The door of a bench-top dry cabinet is pulled open and pushed shut up to 15 times a day, with at most 20 N, by a handle that needs room for the fingers behind it. It stands upright on two flat washers, 12 mm across and 1 mm thick, that lie on the door's face 102 mm apart; an M4 screw comes through the middle of each from inside the door and reaches 4.6 mm beyond the washer. The handle may stand out up to 80 mm from the door, is touched by bare hands and wiped with water and neutral detergent, and is made 1,000 times a year.

A bent rod gives a smooth grip with no seams to clean. Stainless steel 304 bears hands, water and detergent without a coating, and is polished.

The rod is 8 mm thick, which leaves 2 mm of steel round an M4 thread in each end. Strength does not decide it: 20 N in the middle of 102 mm gives 20 × 102 / 4 = 510 N·mm, or about 10 N/mm² in the rod.

Its middle line stands 23 mm out from the washers. With the washers' 1 mm, that leaves 20 mm between rod and door for the fingers, and 94 mm between the legs for the width of a hand.

The two bends have a radius of 10 mm on the middle line, so 13 mm of each leg stays straight. The threaded holes, 7 mm deep, lie wholly in this straight part and leave 2.4 mm beyond the tips of the screws.

The part in OpenSCAD (millimetres):

```openscad
// Handle.

$fn = 96;

HANDLE_PITCH = 102;
HANDLE_D = 8;
HANDLE_OUT = 23;
HANDLE_R = 10;
HANDLE_TAP = 7;

eps = 0.01;
y = HANDLE_PITCH / 2;

module leg() {
    translate([0, y, 0])
        cylinder(d = HANDLE_D, h = HANDLE_OUT - HANDLE_R + eps);
}

module bend() {
    translate([0, y - HANDLE_R, HANDLE_OUT - HANDLE_R])
        rotate([90, 0, 90])
            rotate_extrude(angle = 90)
                translate([HANDLE_R, 0])
                    circle(d = HANDLE_D);
}

module grip() {
    translate([0, 0, HANDLE_OUT])
        rotate([90, 0, 0])
            cylinder(d = HANDLE_D, h = HANDLE_PITCH - 2 * HANDLE_R + 2 * eps, center = true);
}

difference() {
    union() {
        grip();
        for (side = [0, 1])
            mirror([0, side, 0]) {
                leg();
                bend();
            }
    }
    for (side = [-1, 1])
        translate([0, side * y, -eps])
            cylinder(r = 2, h = HANDLE_TAP + eps);  // M4
}
```
